This cover closes the inner side of a quadcopter's motor pod and keeps the motor from rising out of its sleeve in an upside-down landing, about 3 N. From a datum on the rotor's axis, 8.5 mm below the axis of a 3 mm square arm, with x outward, it slides on along the arm over a 5.2 mm wide socket that reaches x -32 and up to height 13.8, and meets a 9.2 mm sleeve at x -11.25, in which a 7 mm motor ends at height 20. Two 0.7 mm leads come down on the -y side and enter a window between x -23 and -17, a 3.4 mm boss at x -24 with its face at height 1.1 takes a 1.2 mm tapping screw from below, and the yearly need is 400,000.

Since the cover slides on along the arm, I let the mould open the same way: the rooms for socket, sleeve and leads face the motor and widen toward it. It is ABS with 1.1 mm walls, 9.2 mm wide over the socket and tapering to 6 mm where the arm leaves through a 3.2 mm square hole.

A hood rises behind the motor. Its lip is 1.1 mm thick, stands 0.2 mm above the can and reaches 1 mm over the rim, enough to stop the motor without pressing on it. Both its faces lean by 0.7°, so that it grows from 1.1 mm at its free edge to about 1.2 mm at its root, 5 mm behind, and the steel above and below it draws out toward the motor. With the opposite lean the root would be only about 1.0 mm thick, and that steel would be trapped. On the -y side a bulge reaches out to 7.3 mm and gives the leads room to turn into their window. One screw holds the cover, with its head sunk in a stub underneath and 1.7 mm of plastic below the boss to clamp. Inside corners are rounded by 0.7 mm and closed ends by 0.5 mm.

The model, in build123d:

```python
"""Pod cover."""

import math
from build123d import *

WALL = 1.1  # mouldings
DRAFT = 0.7
SMALL_CLEAR = 1.4
SMALL_HEAD_ROOM = 2.6
SEAT_R = 0.25
BOOM_Z = 59
DECK_Z = 50.5  # top of the gear ring: z = 0 of all pod pieces, whose x points outward
MODULE = 0.3
PINION_TEETH, GEAR_TEETH = 11, 64
MOTOR_X = -MODULE * (PINION_TEETH + GEAR_TEETH) / 2
CORELESS_MOTOR_L = 20  # can length, without the front bearing's nose
SLEEVE_R = 4.6
TOWER_H = 19.5
COLLAR_SIDE = [(-17, 13.2), (-7.2, 13.6), (-3.8, 16.3), (5, 16.3), (5, TOWER_H), (-3.8, TOWER_H), (-9, 16.3), (-17, 15.8)]
BOOM = 3
BOOM_UP = BOOM_Z - DECK_Z
COVER_TIP, COVER_KNEE, COVER_END = -38, -26.5, -14.6
COVER_NOSE, COVER_HALF, COVER_H, COVER_EDGE = 3, 4.6, 15, 0.5
COVER_CORNER, COVER_ROOT = 0.7, 0.5  # radii inside it, along its corners and round its closed ends
STUB_X, STUB_D, STUB_H, STUB_SEAT = -24, 4.8, 3, 0.6
BULGE_START, BULGE_OUT, BULGE_Z = -25.5, 7.2, 8.4
HOOD_HALF = 3.9
HOOD_STEPS, HOOD_STEP_L, HOOD_STEP_H = (-12.6, -9.2), 3, 0.5
HOOD_SIDE = [(-24, COVER_H - 0.5), (-18.8, 25.6), (-7.2, 23.2), (-7.2, 20.9), (-13.6, 20.5), (COVER_END - 0.3, 19), (COVER_END - 0.3, COVER_H - 0.5)]
HOOD_RECESS, HOOD_LIP_END = 1.2, -13.7
UP = (0, 0, 1)
DOWN = (0, 0, -1)


def lean(length, angle=DRAFT):
    return abs(length) * math.tan(math.radians(angle))


def peg(d, start, way, length, draft=DRAFT):
    """A round boss or core pin, d across at its start and narrowing along its way."""
    plane = Plane(start, z_dir=way)
    return Solid.make_cone(d / 2, d / 2 - lean(length, draft), length, plane) if draft else Solid.make_cylinder(d / 2, length, plane)


def outline(points, radius=0):
    """A flat polygon through points in space, with its corners rounded."""
    face = Face(Wire.make_polygon(points))
    return face.fillet_2d(radius, face.vertices()) if radius else face


def faceted(*rings):
    """A solid with flat sides through rings of corners."""
    sides = [outline([a[k - 1], a[k], b[k], b[k - 1]]) for a, b in zip(rings, rings[1:]) for k in range(len(a))]
    return Solid(Shell([outline(rings[0]), *sides, outline(rings[-1])])).fix()


def drawn(face, way, draft=DRAFT):
    """A face extruded along a vector, narrowing by the draft; the corners of a polygon stay sharp."""
    way = Vector(way)
    if not draft:
        return Solid.extrude(face, way)
    if any(edge.geom_type != GeomType.LINE for edge in face.edges()):
        return Solid.extrude_taper(face if face.normal_at().dot(way) > 0 else -face, way, draft)
    ring = [edge @ 0 for edge in face.outer_wire().order_edges()]
    normal = sum((a.cross(b) for a, b in zip(ring, ring[1:] + ring[:1])), Vector()).normalized()
    inward = [normal.cross(b - a).normalized() for a, b in zip(ring[-1:] + ring, ring + ring[:1])]
    return faceted(ring, [p + way + (a + b) * (lean(way.length, draft) / (1 + a.dot(b))) for p, a, b in zip(ring, inward, inward[1:])])


def side_view(points, radius=0, y=0):
    return outline([(x, y, z) for x, z in points], radius)


def tunnel(*rows, radius=0, bevel=0):
    """Straight runs along x through rectangles (x, y0, y1, z0, z1), whose corners may be rounded or bevelled."""
    rings = [[Vector(x, y0, z0), Vector(x, y1, z0), Vector(x, y1, z1), Vector(x, y0, z1)] for x, y0, y1, z0, z1 in rows]
    if bevel:
        rings = [[corner + (ring[(k + step) % 4] - corner).normalized() * bevel for k, corner in enumerate(ring) for step in (-1, 1)] for ring in rings]
    return Solid.make_loft([outline(ring, radius).outer_wire() for ring in rings], ruled=True) if radius else faceted(*rings)


def wedge(inset=0, past=0, **corners):
    """The cover's outer body, or with an inset the room inside it."""
    flare, end = lean(COVER_END + past - COVER_KNEE), COVER_END + past
    nose = COVER_NOSE - inset * 0.85
    return tunnel((COVER_TIP + inset, -nose, nose, BOOM_UP - nose - inset * 0.15, BOOM_UP + nose + inset * 0.05),
                  (COVER_KNEE + inset * 0.2, inset - COVER_HALF, COVER_HALF - inset, inset, COVER_H - inset),
                  (end, inset - COVER_HALF - flare, COVER_HALF - inset + flare, inset - flare, COVER_H - inset + flare), **corners)


def bulge(inset=0, past=0, **corners):
    """The pocket on one side through which the motor's leads reach the boom."""
    flare = lean(COVER_END + past - BULGE_START)
    return tunnel((BULGE_START + inset, inset - BULGE_OUT + lean(COVER_END - BULGE_START) / 2, -2, BULGE_Z + inset, COVER_H - inset - 0.1),
                  (COVER_END + past, inset - BULGE_OUT - flare / 2, -2, BULGE_Z + inset - flare, COVER_H - inset - 0.1 + flare), **corners)


def round_ended(room):
    """A room that opens toward +x, with a radius round its closed end."""
    return room.fillet(COVER_ROOT, room.faces().sort_by(Axis.X)[0].edges())


def hood_slab(half, opens):
    """A slab as wide as the hood, or as the gap between its fins, that widens toward +x (opens = 1) or -x (-1)."""
    start, end = HOOD_SIDE[0][0] - 2, HOOD_SIDE[2][0] + 10
    a, b = half - opens * lean(start - HOOD_SIDE[1][0]), half + opens * lean(end - HOOD_SIDE[1][0])
    return tunnel((start, -a, a, COVER_H - 2, 2 * COVER_H), (end, -b, b, COVER_H - 2, 2 * COVER_H))


def behind_web(back):
    """All that lies outboard of a plane set back from the hood's slanted edge, above the cover."""
    (x0, z0), (x1, z1) = HOOD_SIDE[:2]
    (x0, z0), (x2, z2) = ((x0 + (x1 - x0) * f, z0 + (z1 - z0) * f) for f in (-0.2, 2))
    return drawn(side_view([(x0 + back, z0), (x2 + back, z2), (10, z2), (10, z0)], y=-COVER_H), (0, 2 * COVER_H, 0), 0)


def hood_rooms():
    """The hollows between the hood's fins: under, over and beyond the lip that keeps the motor down. The lip is what they leave."""
    lip_z = CORELESS_MOTOR_L + 0.2
    between = (hood_slab(HOOD_HALF - WALL, 1) & behind_web(HOOD_RECESS + WALL + 0.15)).solid()
    rooms = [between.split(Plane((HOOD_LIP_END, 0, z), z_dir=(lean(1), 0, way))) for z, way in ((lip_z, -1), (lip_z + WALL, 1))]
    beside_lip = lambda room: [edge for edge in room.edges() if abs(edge.center().Z - lip_z) < 2 * WALL and abs((edge % 0).X) > 0.5]
    return [*(round_ended(room.fillet(COVER_CORNER, beside_lip(room))) for room in rooms), between.split(Plane.YZ.offset(HOOD_LIP_END))]


def hood_side():
    with BuildSketch(Plane.XZ) as side:
        Polygon(*HOOD_SIDE[::-1], align=None)
        fillet(side.vertices().sort_by(Axis.Y)[-2:], 1.2)
        (x0, z0), (x1, z1) = HOOD_SIDE[1:3]
        ridge = lambda x, over: (x, z0 + (z1 - z0) * (x - x0) / (x1 - x0) + over)
        for x in HOOD_STEPS:
            Polygon(ridge(x - HOOD_STEP_L, 0), ridge(x, -HOOD_STEP_H), ridge(x, HOOD_STEP_H), align=None)
    return side.sketch


def hood_recess():
    return hood_slab(HOOD_HALF - WALL - 0.1, -1) - behind_web(HOOD_RECESS)


def sleeve_room():
    return peg(2 * SLEEVE_R + 0.9, (MOTOR_X, 0, -1), UP, COLLAR_SIDE[-1][1] + 1.5, 0)


def cover_nose_hole():
    half = BOOM / 2 + 0.1
    return drawn(outline([(COVER_TIP, a * half, BOOM_UP + b * half) for a, b in ((1, 1), (-1, 1), (-1, -1), (1, -1))], SEAT_R), (2 * WALL, 0, 0), 0)


def cover_screw_pin():
    return [peg(SMALL_HEAD_ROOM, (STUB_X, 0, -STUB_H), UP, STUB_H - STUB_SEAT, 0), peg(SMALL_CLEAR, (STUB_X, 0, -STUB_H), UP, STUB_H + WALL + 0.2, 0)]


with BuildPart() as cover:
    with BuildPart():
        extrude(hood_side(), amount=COVER_HALF, both=True)
        add(hood_slab(HOOD_HALF, 1), mode=Mode.INTERSECT)
        add(hood_recess(), mode=Mode.SUBTRACT)
    add([wedge(bevel=COVER_EDGE), bulge(), peg(STUB_D, (STUB_X, 0, 0.5), DOWN, STUB_H + 0.5)])
    add(hood_rooms(), mode=Mode.SUBTRACT)
    add([round_ended(room(WALL, 1, radius=COVER_CORNER)) for room in (wedge, bulge)], mode=Mode.SUBTRACT)
    add([sleeve_room(), cover_nose_hole(), *cover_screw_pin()], mode=Mode.SUBTRACT)

result = cover.part
```
